Thin plastic wing skins need backing over the inner part of the left aileron bay. Coordinates: station outward from the aircraft's centre plane, y aft from the leading edge there, z up from the chord plane.

- Fills the wing between rib faces at stations 850.5 and 1,060.3, bonded to both skins (0.9 mm, modulus 2,300 MPa).
- Local chord 264 to 237 mm, 14% thick, with 8 mm of camber. The wing is swept: the local leading edge lies at y 83 at the inner rib and y 104 at the outer. A nose strip takes the first 11 mm; a web's front face stands at y 265.7.
- The spar, 18 mm across at y 179, z 5, is already in place. The core comes down over it from above, and the spar must slide.
- A flat servo cable, about 4 mm wide, runs from y 244 at the inner rib to y 210 at the outer.
- The lower skin carries 3 MPa of compression at -1.5 g.
- As light as possible. 100 a year.

Rigid closed-cell foam supports a thin skin over its whole area for very little weight. It is routed from a slab, from above and below, so each surface is ruled straight between the two end sections.

Because the core drops over the spar, the spar's channel is open underneath and 19.05 mm wide, with a round top. That leaves 0.5 mm a side for sliding. The other two channels also open downward, so the lower side is cut in one set-up.

One is 14 mm wide and slants from y 244 to 210 for the servo cable. The other only saves weight, and its width is limited by the skin it leaves bare: at 30 mm the lower skin buckles at about 3.6 × 2,300 × (0.9/30)² = 7.5 MPa, against 3 carried. Its roof at z 12 keeps foam under the whole upper skin, which sees the greater compression.

The ends stop 0.1 mm from the ribs, for adhesive.

The model, in CadQuery:

```python
"""Left aileron core."""

from math import atan, cos, degrees, pi, sqrt
import cadquery as cq

GLUE = 0.1
PLY = 3
WING_FOIL = dict(length=1470, sweep=144, root=375, tip=184, thick=0.14, camber=8, edge=1.2, hinge=0.75)
CAMBER_PEAK = 0.45
SKIN = 0.9
SPAR_Y = 179
SPAR_Z = 5
AILERON = (852, 1438)
FLAP_GAP = 1.5
WEB_AHEAD = 13
HINGE_RIB_X = 1145
SERVO_FRAME = (80, 66)
RIBS = {
    "aileron": (AILERON[0] - FLAP_GAP - PLY / 2, PLY),
    "servo": (HINGE_RIB_X - SERVO_FRAME[0] - PLY - 2 * GLUE, PLY),
}
RIB_FACES = {name: (x - t / 2, x + t / 2) for name, (x, t) in RIBS.items()}
NOSE_DEPTH = 11
SPAR_CHANNEL_D = 19.05  # the spar slides in its channel
CORES = {
    "aileron": dict(start=RIB_FACES["aileron"][1], end=RIB_FACES["servo"][0], channels=((140, 146, 30, 12), (244, 210, 14, 14))),
}


def steps(a, b, count):
    return [a + (b - a) * k / count for k in range(count + 1)]


def planform(foil, x):
    """Leading edge and chord at a station."""
    return foil["sweep"] * x / foil["length"], foil["root"] + (foil["tip"] - foil["root"]) * x / foil["length"]


def ordinate(foil, chord, s, side):
    """NACA four-digit section with a blunt trailing edge: height at the share s of the chord; side 0 is the mean line."""
    half = 5 * foil["thick"] * chord * (0.2969 * sqrt(s) - 0.126 * s - 0.3516 * s ** 2 + 0.2843 * s ** 3 - 0.1036 * s ** 4) + foil["edge"] * s
    reach = CAMBER_PEAK if s < CAMBER_PEAK else 1 - CAMBER_PEAK
    return foil["camber"] * (1 - ((s - CAMBER_PEAK) / reach) ** 2) + side * half


def foil_side(foil, x, side, wall, end):
    """Points of one side, from the leading edge aft, taken in by a wall, to a share of the chord."""
    lead, chord = planform(foil, x)
    points = []
    for t in steps(0, 1, 14):
        s = end * (1 - cos(t * pi / 2))
        y, z = lead + s * chord, ordinate(foil, chord, s, side)
        normal = cq.Vector(0, side * (ordinate(foil, chord, s + 1e-5, side) - z), -side * 1e-5 * chord).normalized() if s else cq.Vector(0, 1, 0)
        points.append(cq.Vector(x, y, z) + normal * wall)
    return points


def foil_wire(foil, x, wall, end):
    upper, lower = (foil_side(foil, x, side, wall, end) for side in (1, -1))
    points = upper[::-1] + lower[1:]
    skin = cq.Edge.makeSpline(points, parameters=list(range(len(points))))
    return cq.Wire.assembleEdges([skin, cq.Edge.makeLine(points[-1], points[0])])


def core_span(name):
    return CORES[name]["start"] + GLUE, CORES[name]["end"] - GLUE


def core_sections(name):
    """The inside of the skins at both ends of a core."""
    return [foil_wire(WING_FOIL, x, SKIN + 1.5 * GLUE, 0.96) for x in core_span(name)]


def core_outline(name):
    """In plan: from the nose strip to the rear web, running 1 past both ends."""
    def edges(x):
        lead, chord = planform(WING_FOIL, x)
        rear = lead + WING_FOIL["hinge"] * chord - WEB_AHEAD - PLY - 2 * GLUE
        return (x, lead + NOSE_DEPTH + 2 * GLUE), (x, rear)

    start, end = core_span(name)
    inner, outer = edges(start - 1), edges(end + 1)
    return cq.Workplane("XY").polyline([inner[0], *outer, inner[1]]).close()


def core(name):
    start, end = core_span(name)
    piece = cq.Workplane(obj=cq.Solid.makeLoft(core_sections(name), True))
    piece = piece.intersect(core_outline(name).extrude(100, both=True))
    spar_channel = (
        cq.Workplane("YZ", origin=(start - 1, SPAR_Y, SPAR_Z - 20))
        .slot2D(40 + SPAR_CHANNEL_D, SPAR_CHANNEL_D, 90)
        .extrude(end - start + 2)
    )
    piece = piece.cut(spar_channel)
    for inner, outer, width, roof in CORES[name]["channels"]:
        channel = (
            cq.Workplane("XY", origin=((start + end) / 2, (inner + outer) / 2, roof))
            .transformed(rotate=(0, 0, degrees(atan((outer - inner) / (end - start)))))
            .rect(end - start + 40, width)
            .extrude(-50)
        )
        piece = piece.cut(channel)
    return piece


result = core("aileron")
```
